At very low pressure a cold cathode discharge may wait minutes for its first electron. We need a part, 3,000 a year, that supplies it by field emission from earthed metal close to the anode, a 1.5 mm rod on the axis at 2.4 kV. It lies in a 20 mm bore, flat on the front of a 19.7 mm steel disc with a 5.5 mm eye. From the front a wave washer, 17.2 mm inside and 19.8 mm outside, presses on it with 10 N and earths it. It sees vacuum, plasma and a 160 °C bake-out, and customers replace it when they clean the cell.

Field emission wants sharp edges near the anode, and replacement wants a cheap flat part. I laser cut it from 0.2 mm 304L foil, which needs no tool, and only clean it afterwards: tumbling would blunt the points.

The outer ring is 19.7 mm across, like the disc it lies on, and 2 mm wide. It reaches in to 15.7 mm, so the washer's 17.2 mm inner edge stays on metal. Three points run inwards, 3 mm wide at the root and 0.3 mm at the tip. The tips stop 1 mm from the anode, where 2.4 kV gives a mean field of 2.4 kV/mm, before the tip's own sharpening.

The disc backs the points up to its eye, so only the last 1 mm stands free and the thin foil stays flat. With three points, one can wear and two remain.

CAD program (FreeCAD, mm):

```python
"""Ignition aid. Foil points that face the anode and emit the first electrons."""

import FreeCAD as App
import Part
from FreeCAD import Vector

STEP_D = 20
AID_T, AID_POINTS, AID_ROOT, AID_TIP, AID_GAP, AID_RING = 0.2, 3, 3, 0.3, 1, 2
DISC_D = STEP_D - 0.3
ANODE_D = 1.5

root, tip = DISC_D / 2 - AID_RING, ANODE_D / 2 + AID_GAP
ring = Part.makeCylinder(DISC_D / 2, AID_T).cut(Part.makeCylinder(root, AID_T))

# The sides of each point run on to the middle of the ring, so that the two overlap
foot = root + AID_RING / 2
foot_w = AID_ROOT + (AID_ROOT - AID_TIP) * (foot - root) / (root - tip)
outline = Part.makePolygon([
    Vector(foot, -foot_w / 2, 0),
    Vector(foot, foot_w / 2, 0),
    Vector(tip, AID_TIP / 2, 0),
    Vector(tip, -AID_TIP / 2, 0),
    Vector(foot, -foot_w / 2, 0),
])
point = Part.Face(outline).extrude(Vector(0, 0, AID_T))
points = [point.rotated(Vector(0, 0, 0), Vector(0, 0, 1), i * 360 / AID_POINTS) for i in range(AID_POINTS)]

result = ring.multiFuse(points).removeSplitter()
Part.show(result)
```
